A prosthetic foot needs a standard pyramid on top of its ankle block. Heights are from the dome's crest, up positive.
- Pyramid: four flats at 14°, 16 mm across the top, 9 mm high, on a dome of radius 25 mm with a crest circle of 20 mm. A receiver seats on the dome out to 31.5 mm diameter, tilts 7° any way, and grips with four M8 set screws at 15 N m.
- Ankle block: a thick tube, 42 mm outside and 30 mm inside, leaning 9°, with its end cut level at -11 mm. A 3 mm dowel stands 2.5 mm out of it, 18 mm to one side.
- An M10 bolt comes up the middle from below; its tip ends at -11.5 mm.
- Load: 1,226 N with 130 N m of bending fore and aft; twist 35 N m.
- Sweat and wet shoes. Quantity: 1,500 a year.

The bolt stops half a millimetre short of the block's top, so the thread has to go down and meet it. A 15 mm boss hangs inside the tube to -22 mm, tapped 13 mm deep, and the bolt engages 10.5 mm of it.

Bending of 130 N m tips the piece on the block's edge, 21 mm from the bolt, which then pulls about 6.2 kN. One M10 carries that easily. The rim is 42 mm across, as wide as the block, to give the bolt that lever, and the dome reaches well past the 36 mm that a 7° tilt asks for.

A pilot of 29.2 mm, 2 mm deep, centres it. It is 0.8 mm under the tube's bore, because the bore leans. The dowel backs up the bolt's grip against twist: alone it would carry 35 N m at 18 mm, which is 1.9 kN, or 275 MPa in shear.

It is turned from stainless 420, the flats are milled, and it is hardened to 48 HRC against the set screws.

The part in FreeCAD (millimetres):

```python
"""Foot pyramid."""

import math
import FreeCAD as App
import Part
from FreeCAD import Vector

PITCH = {2: 0.4, 2.5: 0.45, 3: 0.5, 4: 0.7, 5: 0.8, 6: 1, 8: 1.25, 10: 1.5}  # ISO coarse threads
DRILL_POINT = 140
DOME, CREST_D = 25, 20
PYRAMID_TOP, PYRAMID_HIGH, PYRAMID_SLOPE, PYRAMID_ROOT = 16, 9, 14, 0.8
PYRAMID_FOOT = PYRAMID_TOP - 2 * PYRAMID_HIGH * math.tan(math.radians(PYRAMID_SLOPE))
FOOT_DOME_D, FOOT_DOME_LOW, FOOT_BOSS_D, FOOT_BOSS_LOW, FOOT_BOLT = 42, -11, 15, -22, 10
ANKLE_D = 42
ANKLE_WALL = 6
DOWEL_D = 3
DOWEL_OUT = 2.5


def sin(degrees):
    return math.sin(math.radians(degrees))


def cos(degrees):
    return math.cos(math.radians(degrees))


def tan(degrees):
    return math.tan(math.radians(degrees))


def hole(at, d, depth, point=0):
    """A hole up from at, flat at its end or with a drill point of that angle beyond."""
    drill = Part.makeCylinder(d / 2, depth, at)
    if point:
        tip = d / 2 / tan(point / 2)
        drill = drill.fuse(Part.makeCone(d / 2, 0, tip, at + Vector(0, 0, depth)))
    return drill


def tap_drill(d):
    return round(d - PITCH[d], 2)


def drill_depth(d, depth):
    return depth + 2 * PITCH[d]


def tapped(at, d, depth):
    """A blind thread, with the core hole under it."""
    core = hole(at, tap_drill(d), drill_depth(d, depth), point=DRILL_POINT)
    return hole(at, d, depth).fuse(core)


def dome_z(d):
    """How far the dome lies under its crest at that diameter (negative)."""
    return math.sqrt(DOME ** 2 - d * d / 4) - math.sqrt(DOME ** 2 - CREST_D ** 2 / 4)


def pyramid_flats():
    """The four pieces that cut the pyramid from its round stub."""
    y = -CREST_D
    half = (90 - PYRAMID_SLOPE) / 2
    reach = PYRAMID_ROOT / tan(half)
    root = Vector(PYRAMID_FOOT / 2, y, 0)
    start = root + Vector(sin(PYRAMID_SLOPE), 0, cos(PYRAMID_SLOPE)) * reach
    middle = root + Vector(cos(half), 0, sin(half)) * (PYRAMID_ROOT / sin(half) - PYRAMID_ROOT)
    end = root + Vector(reach, 0, 0)
    sides = Part.makePolygon([
        end,
        Vector(CREST_D, y, 0),
        Vector(CREST_D, y, PYRAMID_HIGH),
        Vector(PYRAMID_TOP / 2, y, PYRAMID_HIGH),
        start,
    ])
    flat = Part.Face(Part.Wire([Part.Arc(start, middle, end).toShape()] + sides.Edges))
    cutter = flat.extrude(Vector(0, 2 * CREST_D, 0))
    return [cutter.rotated(Vector(0, 0, 0), Vector(0, 0, 1), 90 * k) for k in range(4)]


DOWEL_Y = (ANKLE_D - ANKLE_WALL) / 2
FOOT_TAP = 13


def foot_pyramid_blank():
    boss_r = FOOT_BOSS_D / 2
    spigot_r = (ANKLE_D - 2 * ANKLE_WALL - 0.8) / 2
    dome_r = FOOT_DOME_D / 2
    crest_r = CREST_D / 2
    dome_foot = Vector(dome_r, 0, dome_z(FOOT_DOME_D))
    crest = Vector(crest_r, 0, 0)
    middle_d = (FOOT_DOME_D + CREST_D) / 2

    lower = Part.makePolygon([
        Vector(0, 0, FOOT_BOSS_LOW),
        Vector(boss_r - 1, 0, FOOT_BOSS_LOW),
        Vector(boss_r, 0, FOOT_BOSS_LOW + 1),
        Vector(boss_r, 0, FOOT_DOME_LOW - 2),
        Vector(spigot_r - 0.5, 0, FOOT_DOME_LOW - 2),
        Vector(spigot_r, 0, FOOT_DOME_LOW - 1.5),
        Vector(spigot_r, 0, FOOT_DOME_LOW),
        Vector(dome_r - 0.3, 0, FOOT_DOME_LOW),
        Vector(dome_r, 0, FOOT_DOME_LOW + 0.3),
        dome_foot,
    ])
    dome = Part.Arc(dome_foot, Vector(middle_d / 2, 0, dome_z(middle_d)), crest).toShape()
    stub = Part.makePolygon([
        crest,
        Vector(crest_r, 0, PYRAMID_HIGH - 0.5),
        Vector(crest_r - 0.5, 0, PYRAMID_HIGH),
        Vector(0, 0, PYRAMID_HIGH),
        Vector(0, 0, FOOT_BOSS_LOW),
    ])
    profile = Part.Face(Part.Wire(lower.Edges + [dome] + stub.Edges))
    blank = profile.revolve(Vector(0, 0, 0), Vector(0, 0, 1), 360)
    return blank.cut(tapped(Vector(0, 0, FOOT_BOSS_LOW), FOOT_BOLT, FOOT_TAP))


pyramid = foot_pyramid_blank()
for flat in pyramid_flats():
    pyramid = pyramid.cut(flat)
pyramid = pyramid.cut(hole(Vector(0, DOWEL_Y, FOOT_DOME_LOW), DOWEL_D, DOWEL_OUT + 0.5))

result = pyramid.removeSplitter()
Part.show(result)
```
